- Carries a robot vacuum's wheel and joins it to the last gear.
- Datum: the gear-side end of its bush, z = 0, with the wheel toward +z.
- Bush: sintered bronze, 6 mm bore, z = 0 to 16.
- Between bush and wheel hub: the bearing's lip, 7 mm bore, to z = 17.2, then a loose steel thrust washer, 6 mm bore, to 17.7.
- Nylon gear: 6.15 mm bore from z = 0 to -2.5, then a hexagon socket, 7.92 mm across flats, to -6.5.
- ABS wheel hub: 6.1 mm pilot from z = 18.2 to 18.9, then a hexagon socket, 4.97 mm across flats, to 26.2.
- An M3 screw, reaching 6.8 mm in, holds the wheel on. Its washer must clamp on the shaft and not on the plastic.
- 15 N from the floor at z = 17.2. Torque 0.15 N·m at 79 rpm, 0.85 N·m in a jam.
- 200,000 a year.

Two hexagons, one of them a wide head, on a 32.8 mm shaft would be slow to mill. At 200,000 a year they are cold-headed from wire, in C10C, and the dies form both hexagons.

- The head is 8 mm across flats and 4 mm high, and a seat of 6.2 mm follows it. Both are tight in the gear.
- The journal is ground to 5.97 mm, which leaves 0.03 mm in the bush. It runs on to z = 18.9, into the hub's pilot.
- The outer hexagon, 5 mm across flats, runs right through the hub and ends at z = 26.3. That is 0.1 mm proud, so the washer clamps on steel.
- The M3 thread is 8 mm deep, enough for the screw's 6.8 mm.

The weakest section is the outer hexagon round the thread. Taken as a 5 mm tube with a 3 mm bore, it sees 850 / 21 = 40 MPa in a jam, which is little for steel.

The model, in build123d:

```python
"""Output shaft. A hexagon head and a seat for the gear, the journal, and a hexagon, tapped M3, that runs right through the wheel's hub.

The solid stands on the free end of its head: its z = 0 is z = -6.5 in the brief.
The constants that end in _Z count from the back of the gear box, which is z = -18.3 in the brief.
"""

import math
from build123d import *

DRAFT = 0.75
LEAD_IN = 0.3
OUTPUT_Z = 18.3
OUTPUT_WEB = 2.5
SHAFT_D, SHAFT_TIP_D, SHAFT_AF, SHAFT_TOP_Z = 5.97, 5.7, 5, 44.6
SHAFT_HEAD_D, SHAFT_HEAD_AF, SHAFT_HEAD_H, SHAFT_SEAT_D, SHAFT_SEAT_L = 9.1, 8, 4, 6.2, 2
SHAFT_Z = OUTPUT_Z - OUTPUT_WEB - SHAFT_HEAD_H
SHAFT_L = SHAFT_TOP_Z - SHAFT_Z
SHAFT_CHAMFER, SHAFT_TAP_DRILL, SHAFT_THREAD_L, SHAFT_DRILL_L = 0.4, 2.5, 8, 9.5
BUSH_L = 16
BUSH_Z = OUTPUT_Z
BEARING_LIP_T = 1.2
BEARING_TOP_Z = BUSH_Z + BUSH_L + BEARING_LIP_T
SHIM_T = 0.5
WHEEL_END_PLAY, HUB_PILOT_L = 0.5, 0.7
JOURNAL_Z = (SHAFT_Z + SHAFT_HEAD_H + SHAFT_SEAT_L, BEARING_TOP_Z + SHIM_T + WHEEL_END_PLAY + HUB_PILOT_L)
M3 = 3
UP = (Align.CENTER, Align.CENTER, Align.MIN)
DOWN = (Align.CENTER, Align.CENTER, Align.MAX)


def level(z):
    return Plane.XY.offset(z)


def lean(height, angle=DRAFT):
    return height * math.tan(math.radians(angle))


def pillar(d, start, end, angle=DRAFT, ease=0):
    """A boss or core pin on the z axis, d across at height start, that narrows toward end."""
    radii = d / 2, d / 2 - lean(abs(end - start), angle)
    with BuildPart() as cone:
        with Locations((0, 0, min(start, end))):
            Cone(*(radii if end > start else radii[::-1]), abs(end - start), align=UP)
        if ease:
            fillet(cone.faces().sort_by(Axis.Z)[-(end > start)].edges(), ease)
    return cone.part


def lead_in(d, z, way, size=LEAD_IN):
    """The chamfer at the mouth of a hole of diameter d at height z; the hole runs on toward way."""
    return pillar(d + 2 * size, z, z + way * 1.5 * size, 45)


def hexagon(across_flats):
    with BuildSketch() as plan:
        RegularPolygon(across_flats / 2, 6, major_radius=False)
    return plan.sketch


def shaft_profile(journal_d, head_d):
    """Half the section of the output shaft, from the middle of its head round to the wheel end, before it has its flats."""
    seat_end, shoulder = (z - SHAFT_Z for z in JOURNAL_Z)
    head, seat, journal, tip = head_d / 2, SHAFT_SEAT_D / 2, journal_d / 2, SHAFT_TIP_D / 2
    return [(0, 0), (SHAFT_HEAD_AF / 2 - SHAFT_CHAMFER, 0), (head, 1.5 * SHAFT_CHAMFER), (head, SHAFT_HEAD_H), (seat + 0.2, SHAFT_HEAD_H), (seat, SHAFT_HEAD_H + 0.2),
            (seat, seat_end), (journal, seat_end), (journal, shoulder), (tip, shoulder), (tip, SHAFT_L - SHAFT_CHAMFER), (tip - SHAFT_CHAMFER, SHAFT_L), (0, SHAFT_L)]


shoulder = JOURNAL_Z[1] - SHAFT_Z
with BuildPart() as shaft:
    with BuildSketch(Plane.XZ):
        Polygon(*shaft_profile(SHAFT_D, SHAFT_HEAD_D), align=None)
    revolve(axis=Axis.Z)
    for across_flats, start, length in ((SHAFT_HEAD_AF, 0, SHAFT_HEAD_H), (SHAFT_AF, shoulder, SHAFT_L - shoulder)):
        with BuildSketch(level(start)):
            Circle(SHAFT_HEAD_D)
            add(hexagon(across_flats), mode=Mode.SUBTRACT)
        extrude(amount=length, mode=Mode.SUBTRACT)
    with Locations((0, 0, SHAFT_L)):
        Hole(M3 / 2, SHAFT_THREAD_L)
        Hole(SHAFT_TAP_DRILL / 2, SHAFT_DRILL_L)
    with Locations((0, 0, SHAFT_L - SHAFT_DRILL_L)):
        Cone(0, SHAFT_TAP_DRILL / 2, lean(SHAFT_TAP_DRILL / 2, 31), align=DOWN, mode=Mode.SUBTRACT)
    add(lead_in(M3, SHAFT_L, -1, 0.2), mode=Mode.SUBTRACT)

result = shaft.part
```
